Join a focuser's housing to its clamp, adjustably. Origin: the motor axis on the housing's front face; z points forward.

Housing: 46 (x) by 60 (y) with 5 mm corners, M3 threads at (±16, ±24), and 3 mm dowels standing out 3 mm at (-18, 8) and (18, -8). A 28 mm arm neck turns about the origin, and the arm sweeps everything beyond z = 8.

Clamp: its flat side lies at z = 0. A groove in it, 6.5 wide and 2.7 deep, runs at 30 degrees to x through (40.3, 49.8), where an M4 thread enters. The housing must slide along the groove so that the screw sits anywhere from 4 mm nearer the housing to 14 mm further away, and then lock.

Load: 17 N along the groove, acting at z = 31 and about 61 mm to the side of the groove. Outdoors. 500 a year.

One flat piece can cover the housing's face and run out to the clamp, so I mill it from 6061 plate. Apart from its rib it is 5.5 mm thick, which stays 2.5 mm behind the sweeping arm.

The beam is 16 mm wide. Its rib, 6.3 wide and 2.5 high, slides in the clamp's groove and stops the bracket turning about its single screw. The 4.3 mm slot gives 18 mm of travel, and its ends stop the screw. A recess 8 mm wide and 2.4 deep sinks a button head, leaving a 3.1 mm floor.

The push bends the beam forward with about 17 × 31 = 530 N mm. Counting only that floor, 11.7 mm wide beside the slot, the stress is 530 / (11.7 × 3.1² / 6) = 28 MPa. The push also bends the beam in its own plane, with about 17 × 61 = 1040 N mm. That way the same floor has a section modulus of 110 mm³, so this adds 1040 / 110 = 9.5 MPa. Together they make about 38 MPa, far below the 240 MPa at which 6061-T6 yields.

A 29 mm bore clears the neck by 0.5 mm. The M3 holes are countersunk so that no head stands out, and pockets 4 mm deep in the back save weight.

The part in CadQuery (millimetres):

```python
"""Bracket."""

import math
import cadquery as cq

LEAD = 0.3  # lead-in on bores and shaft ends
DRILL_POINT = 0.3  # height of a 118 degree point for each mm of diameter
SHELL_W = 46
SHELL_H = 60
SHELL_CHAMFER = 5
POST_X, POST_Y = 16, 24  # M3 screws into the housing
DOWELS = [(-18, 8), (18, -8)]
DOWEL_D = 3
DOWEL_OUT = 3
BRACKET_T, BRACKET_EDGE, BRACKET_BORE = 5.5, 1.5, 29
SLOPE, KINK_X, KINK_R, CLAMP_FROM_KINK = 30, -6, 3.5, 50
BEAM_END, BEAM_CHAMFER = 20.5, 3
BEAM_W, GUSSET_AT, GUSSET_R = 16, -10, 10
RIB_W, RIB_H, RIB_FROM = 6.3, 2.5, -32
RELIEF_DEPTH, RELIEF_R = 4, 3.2
END_RELIEF, END_RELIEF_Y = (18, 10), 22.2
CORNER_RELIEF, CORNER_RELIEF_AT = (10, 9), (15.5, 16)
SLOT_W, SLOT_SINK_W, SLOT_SINK, SLOT_IN, SLOT_OUT = 4.3, 8, 2.4, 4, 14
CLAMP_AXIS = -6  # middle of the rib and slot, across the beam from its upper edge
SLOT_SCREW_Y = 0


def polar(r, degrees):
    return r * math.cos(math.radians(degrees)), r * math.sin(math.radians(degrees))


def corners(x, y):
    return [(x, y), (-x, y), (-x, -y), (x, -y)]


def octagon(w, h, c):
    x, y = w / 2, h / 2
    return [(x, c - y), (x, y - c), (x - c, y), (c - x, y), (-x, y - c), (-x, c - y), (c - x, -y), (x - c, -y)]


def on_beam(along, across):
    """A point of the beam: along it from the clamp's M4 thread, across it from its upper edge."""
    (ax, ay), (bx, by) = polar(CLAMP_FROM_KINK + along, SLOPE), polar(across, SLOPE + 90)
    return KINK_X + ax + bx, SHELL_H / 2 + ay + by


def beam_slot(start, end, width, z=0):
    return (
        cq.Workplane("XY", origin=(0, 0, z))
        .pushPoints([on_beam((start + end) / 2, CLAMP_AXIS)])
        .slot2D(end - start + width, width, SLOPE)
    )


def bracket_plate():
    body, foot = octagon(SHELL_W, SHELL_H, SHELL_CHAMFER), on_beam(GUSSET_AT, -BEAM_W)
    gusset = (SHELL_W / 2, foot[1] - (foot[0] - SHELL_W / 2) * math.tan(math.radians(2 * SLOPE)))
    kink = (KINK_X, SHELL_H / 2)
    tip = [(BEAM_END - BEAM_CHAMFER, -BEAM_W), (BEAM_END, BEAM_CHAMFER - BEAM_W), (BEAM_END, -BEAM_CHAMFER), (BEAM_END - BEAM_CHAMFER, 0)]
    plate = (
        cq.Workplane("XY")
        .polyline([body[0], gusset, foot, *[on_beam(*p) for p in tip], kink, *body[3:]])
        .close()
        .extrude(BRACKET_T)
    )
    for (x, y), r in [(gusset, GUSSET_R), (foot, GUSSET_R), (kink, KINK_R)]:
        plate = plate.edges(cq.selectors.NearestToPointSelector((x, y, BRACKET_T / 2))).fillet(r)
    return plate.faces(">Z").edges().chamfer(BRACKET_EDGE)


def bracket_rib():
    return beam_slot(RIB_FROM, SLOT_SCREW_Y + SLOT_OUT, RIB_W).extrude(-RIB_H)


def pockets(points, size):
    """Pockets in the face that lies on the shell."""
    return cq.Workplane("XY").pushPoints(points).rect(*size).extrude(RELIEF_DEPTH).edges("|Z").fillet(RELIEF_R)


def bracket_slot(width, z):
    """The slot's ends stop the M4 screw."""
    play = (SLOT_W - 4) / 2
    return beam_slot(SLOT_SCREW_Y - SLOT_IN + play, SLOT_SCREW_Y + SLOT_OUT - play, width, z)


def drilled(d, depth, mouth):
    """A blind hole up from the origin, with its drill point and a chamfered mouth."""
    return (
        cq.Workplane("XZ")
        .polyline([(0, 0), (d / 2 + mouth, 0), (d / 2, mouth), (d / 2, depth), (0, depth + DRILL_POINT * d)])
        .close()
        .revolve(360, (0, 0), (0, 1))
    )


bracket = (
    bracket_plate()
    .union(bracket_rib())
    .cut(pockets([(0, END_RELIEF_Y), (0, -END_RELIEF_Y)], END_RELIEF))
    .cut(pockets(corners(*CORNER_RELIEF_AT), CORNER_RELIEF))
    .cut(bracket_slot(SLOT_W, -RIB_H).extrude(RIB_H + BRACKET_T))
    .cut(bracket_slot(SLOT_SINK_W, BRACKET_T).extrude(-SLOT_SINK))
    .copyWorkplane(cq.Workplane("XY", origin=(0, 0, BRACKET_T)))
    .pushPoints([(0, 0)])
    .cskHole(BRACKET_BORE, BRACKET_BORE + 2 * LEAD, 90)
    .pushPoints(corners(POST_X, POST_Y))
    .cskHole(3.4, 2.24 * 3, 90)
)
for x, y in DOWELS:
    bracket = bracket.cut(drilled(DOWEL_D + 0.1, DOWEL_OUT + 0.2, LEAD).translate((x, y, 0)))

result = bracket
```
